- Closes a toy's gear case from above and holds its shafts and motor down. Datum: floor, mid-width; x left, y back, z up, in mm.
- The case ends at z 7: x −9.95 to −1.45, rounded by 6.4 about y −8.5 and 3.5. Its front right corner is cut off by 1.2, where the toy's skirt curves in. Gears 10.1 across.
- Half-sunk at z 7: 0.8 pins at y −8.5 and −2.5; the axle at y 3.5, 1.8 thick near x −9 and 1.5 near x 5; a 1.0 pawl pin at y 9.1.
- Motor 6 x 12 from x −1.35, y −6.45, z 12.64, in saddles. Its shaft points to −x with a 3.2 pinion.
- A 2.2 spring on the pawl, at x 7.5, y 7.3, pushes up with 0.23 N at z 14.2.
- The pawl, x 6.4 to 8.6, lifts by 20° out of a free wheel's teeth. These turn about the axle's line, 6.8 across, from x 6.6 to the wheel's inner face at x 10.4.
- Posts 3.6 across reach z 7.5 at (4.7, −12.6) and (2.3, 8.3), for 1.7 screws.
- The axle lifts with up to 13 N.
- Ceiling over the motor: z 17.
- 200,000 a year.

Holding down is the real job here, since the floor pushes the axle up into this piece. Half-round seats match those below, and over the 2.4 mm bearing 13 N gives 13/(2.4 x 1.5) = 3.6 MPa, easy for greased ABS.

The motor lies under a tunnel of 2.98 mm radius, 0.02 less than its own, so tightening the screws nips it and fixes the first gear mesh. The tunnel's wall is 1.1 mm and tops out at z 16.7, under the ceiling.

A hood over the pawl narrows upward to a seat for the spring, which guides it in during assembly. Ribs inside keep the two loose gears apart.

The screw bosses are 2.2 mm thick and fit over the posts by 0.5 mm, which centres the cover. All rooms open downward, so it is injection moulded in ABS without slides.

CAD program (CadQuery, mm):

```python
"""Gearbox cover."""

import math
import cadquery as cq

DRAFT = 0.6
CLEAR_D = 1.9
BOSS_D = 3.6
MODULE = 0.3
PINION_TEETH = 8
WHEEL_TEETH = 32
CENTRES = MODULE * (PINION_TEETH + WHEEL_TEETH) / 2
GEAR_W, PINION_W, GEAR_GAP, END_PLAY = 1.4, 2.0, 0.4, 0.1
THRUST_H = 0.2
GEAR_L = PINION_W + GEAR_W + 2 * THRUST_H
TYRE_R = 7.0
TYRE_X = 10.4
AXLE_Y = 3.5
AXLE_Z = TYRE_R
AXLE_D = 1.5
AXLE_SEAT_D = 1.8
SECOND_Y, FIRST_Y = AXLE_Y - CENTRES, AXLE_Y - 2 * CENTRES
MOTOR_ANGLE = 70
MOTOR_D = 6.0
SHAFT_D = 0.8
SHAFT_L = 3.8
TUNNEL_R = MOTOR_D / 2 - 0.02
MOTOR_Y = FIRST_Y + CENTRES * math.cos(math.radians(MOTOR_ANGLE))
MOTOR_Z = AXLE_Z + CENTRES * math.sin(math.radians(MOTOR_ANGLE))
SECOND_X = -8.5
FIRST_X = SECOND_X + GEAR_W + GEAR_GAP
BAY_X, BAY_WALL, BAY_R, CASE_T, CASE_CORNER = (SECOND_X - END_PLAY, FIRST_X + GEAR_L + END_PLAY), 1.35, 5.3, 1.1, 1.2
BAY_OUT = (BAY_X[0] - BAY_WALL, BAY_X[1] + BAY_WALL)
MOTOR_X = BAY_OUT[1] + 0.1
GEAR_PIN_D, GEAR_PIN_L, PIVOT_D, PIVOT_L, MESH_PLAY, RUNNING = 0.8, 7.4, 1.0, 5.0, 0.07, 0.1
BEARING_X, CHEEK_X, HOOD_END = (3.9, 6.3), (8.7, 10.0), 8.8
COVER_SCREWS = [(4.7, -12.6), (2.3, 8.3)]
DECK_T = 1.2
SPIGOT_H = 0.5
COVER_BOSS_H = 2.2
PLATE_Z = 2.6
PLATE_T = 1.1
BACKSTOP_R = (2.2, 3.4)
PAWL_REACH = 5.6
PAWL_BACK = 2.4
PAWL_X, PAWL_Y, PAWL_T = BEARING_X[1] + END_PLAY, AXLE_Y + PAWL_REACH, CHEEK_X[0] - BEARING_X[1] - 2 * END_PLAY
PAWL_PIN_X = CHEEK_X[1] - 0.55 - PIVOT_L / 2
SPRING_D = 2.2
SPRING_L = 4.8
SPRING_ARM = 1.8
SPRING_AT = (PAWL_X + PAWL_T / 2, PAWL_Y - SPRING_ARM, AXLE_Z + PAWL_BACK)
SPRING_SEAT_Z = SPRING_AT[2] + SPRING_L


def slope(degrees):
    return math.tan(math.radians(degrees))


def across(x, y=0.0, z=0.0):
    """A workplane on a shaft: its axes are the product's y and z, and its normal is +x."""
    return cq.Workplane("YZ", origin=(x, y, z))


def wall(xs, ys, z0, z1, radius=0.0):
    """A wall along z, with its size at z0, that grows by the draft toward z1."""
    def section(grow):
        sketch = cq.Sketch().rect(abs(xs[1] - xs[0]) + 2 * grow, abs(ys[1] - ys[0]) + 2 * grow)
        return sketch.vertices().fillet(radius + grow) if radius else sketch

    top = section(abs(z1 - z0) * slope(DRAFT)).moved(cq.Location(cq.Vector(0, 0, z1 - z0)))
    return (
        cq.Workplane("XY", origin=(sum(xs) / 2, sum(ys) / 2, z0))
        .placeSketch(section(0), top)
        .loft(ruled=True)
    )


def shaft(y, z, x0, x1, d):
    return cq.Workplane(cq.Plane((x0, y, z), (0, 0.6, 0.8), (1, 0, 0))).circle(d / 2).extrude(x1 - x0)


def prism(x0, x1, corners):
    """An outline of y, z corners, drawn out along x."""
    return across(x0).polyline(corners).close().extrude(x1 - x0)


def gear_bay(xs, radius):
    """The long round trough in which the three gears turn."""
    return (
        across(xs[0] - 1, SECOND_Y, AXLE_Z)
        .slot2D(2 * CENTRES + 2 * radius, 2 * radius)
        .extrude(xs[1] - xs[0] + 2)
    )


def gear_room(side):
    """The trough in the chassis (side -1) or its cover (1), less the two ribs that set the compound gears apart."""
    deep, over = AXLE_Z + side * (BAY_R + 0.5), AXLE_Z - side
    return (
        gear_bay(BAY_X, BAY_R)
        .intersect(wall((BAY_X[0] + 0.06, BAY_X[1] - 0.06), (-20, 20), deep, over))
        .cut(wall((BAY_X[0] - 1, FIRST_X - END_PLAY), (FIRST_Y - 0.9, FIRST_Y + 0.9), over, deep))
        .cut(wall((SECOND_X + GEAR_L + END_PLAY, BAY_X[1] + 1), (SECOND_Y, SECOND_Y + 1.3), over, deep))
    )


def case_corner():
    """Takes the front corner off the gear case, where the skirt curves in."""
    x, y, z = BAY_OUT[0] - 0.5, FIRST_Y - BAY_R - CASE_T - 0.5, PLATE_Z + PLATE_T
    size = CASE_CORNER + 0.9
    outline = cq.Wire.makePolygon(
        [cq.Vector(x, y, z), cq.Vector(x + size, y, z), cq.Vector(x, y + size, z)], close=True
    )
    lean = cq.Vector(10 * slope(DRAFT), 10 * slope(DRAFT), 10)
    return cq.Workplane(obj=cq.Solid.extrudeLinear(outline, [], lean))


def shaft_seats():
    """Half-round seats, the same in the chassis and in its cover. The pins are held without play."""
    middle = sum(BAY_X) / 2
    seats = [shaft(y, AXLE_Z, middle - GEAR_PIN_L / 2 - 0.05, middle + GEAR_PIN_L / 2 + 0.05, GEAR_PIN_D) for y in (FIRST_Y, SECOND_Y)]
    seats.append(shaft(AXLE_Y, AXLE_Z, BAY_OUT[0] - 1, BAY_X[0] + 1, AXLE_SEAT_D + MESH_PLAY))
    seats.append(shaft(AXLE_Y, AXLE_Z, BAY_X[1] - 1, BEARING_X[0] - 0.1, AXLE_D + 0.5))
    seats.append(shaft(AXLE_Y, AXLE_Z, BEARING_X[0] - 1, BEARING_X[1] + 1, AXLE_D + RUNNING))
    seats.append(shaft(PAWL_Y, AXLE_Z, PAWL_PIN_X - PIVOT_L / 2 - 0.05, PAWL_PIN_X + PIVOT_L / 2 + 0.05, PIVOT_D))
    return seats


def tunnel(xs, radius, bottom):
    """A round-topped tunnel over the motor's axis, open downward."""
    foot = radius + (MOTOR_Z - bottom) * slope(1)
    x, y = radius * math.cos(math.radians(1)), radius * math.sin(math.radians(1))
    return (
        across(xs[0] - 1, MOTOR_Y, MOTOR_Z)
        .moveTo(x, y)
        .threePointArc((0, radius), (-x, y))
        .lineTo(-foot, bottom - MOTOR_Z)
        .lineTo(foot, bottom - MOTOR_Z)
        .close()
        .extrude(xs[1] - xs[0] + 2)
        .intersect(wall(xs, (-20, 20), MOTOR_Z + radius + 0.1, bottom - 0.1))
    )


def pawl_hood():
    (x, y, _), r, rear = SPRING_AT, SPRING_D / 2 + 1.0, PAWL_Y + 1.6
    eaves, ridge = SPRING_SEAT_Z - 2.0, SPRING_SEAT_Z + 0.9
    outline = [(y - 3.1, AXLE_Z), (rear, AXLE_Z), (rear - 0.1, eaves), (y + r, ridge), (y - r, ridge), (y - 3.0, eaves)]
    return prism(0, TYRE_X, outline).intersect(wall((x - r - 0.2, CHEEK_X[1] - 0.1), (0, 20), ridge + 0.1, AXLE_Z - 0.1))


def pawl_rooms():
    """The room in the hood, which narrows to a seat for the spring, and the arch over the free wheel's teeth."""
    (x, y, _), r, rear = SPRING_AT, SPRING_D / 2 + 0.1, PAWL_Y + 2.6
    seat, eaves = SPRING_SEAT_Z, SPRING_SEAT_Z - 2.4
    outline = [(y - 2.1, AXLE_Z - 1), (rear, AXLE_Z - 1), (rear, eaves - 1.2), (y + 2.4, eaves - 0.2), (y + r + 0.1, seat - 0.7), (y + r, seat),
               (y - r, seat), (y - r - 0.1, seat - 0.7), (y - 2.0, eaves)]
    return [prism(0, TYRE_X, outline).intersect(wall((x - r, x + r), (0, 20), seat + 0.1, AXLE_Z - 1.1)),
            shaft(AXLE_Y, AXLE_Z, BEARING_X[1] + 0.05, TYRE_X, 2 * BACKSTOP_R[1] + 0.9)]


def at_screws(radius, height):
    """Upright cylinders on the cover's screws."""
    return cq.Workplane("XY", origin=(0, 0, AXLE_Z)).pushPoints(COVER_SCREWS).circle(radius).extrude(height)


case_r, hood_r, deck = BAY_R + CASE_T, MOTOR_D / 2 + 1.1, AXLE_Z + DECK_T
pinion_x = MOTOR_X - SHAFT_L - 0.5
upper_half = cq.Workplane("XY", origin=(0, 0, AXLE_Z)).box(80, 80, 40, centered=(True, True, False))

part = (
    gear_bay(BAY_OUT, case_r)
    .intersect(wall((BAY_OUT[0] + 0.07, BAY_OUT[1] - 0.07), (-20, 20), AXLE_Z + case_r + 0.5, AXLE_Z))
    .cut(case_corner())
    .union(tunnel((pinion_x - 1.1, HOOD_END), hood_r, AXLE_Z))
    .union(wall((BAY_OUT[1] - 1, BEARING_X[1] - 0.1), (FIRST_Y - case_r + 0.3, PAWL_Y + 1.8), deck, AXLE_Z, radius=0.8))
    .union(shaft(AXLE_Y, AXLE_Z, BAY_OUT[1] - 1, BEARING_X[1] - 0.15, 3.9))
    .union(pawl_hood())
    .union(at_screws(BOSS_D / 2 + 1.0, COVER_BOSS_H))
    .intersect(upper_half)
    .cut(gear_room(1))
)
for room in pawl_rooms():
    part = part.cut(room)
part = (
    part
    .cut(tunnel((BAY_OUT[1] + 0.05, HOOD_END + 1), TUNNEL_R, AXLE_Z - 1))
    .cut(tunnel((pinion_x, BAY_X[1] - 0.1), MOTOR_D / 2 - 0.1, AXLE_Z - 1))
    .cut(tunnel((BAY_X[1] - 1, MOTOR_X + 1), SHAFT_D, AXLE_Z - 1))
)
for seat in shaft_seats():
    part = part.cut(seat)

result = part.cut(at_screws(BOSS_D / 2 + 0.04, SPIGOT_H)).cut(at_screws(CLEAR_D / 2, 3))
```
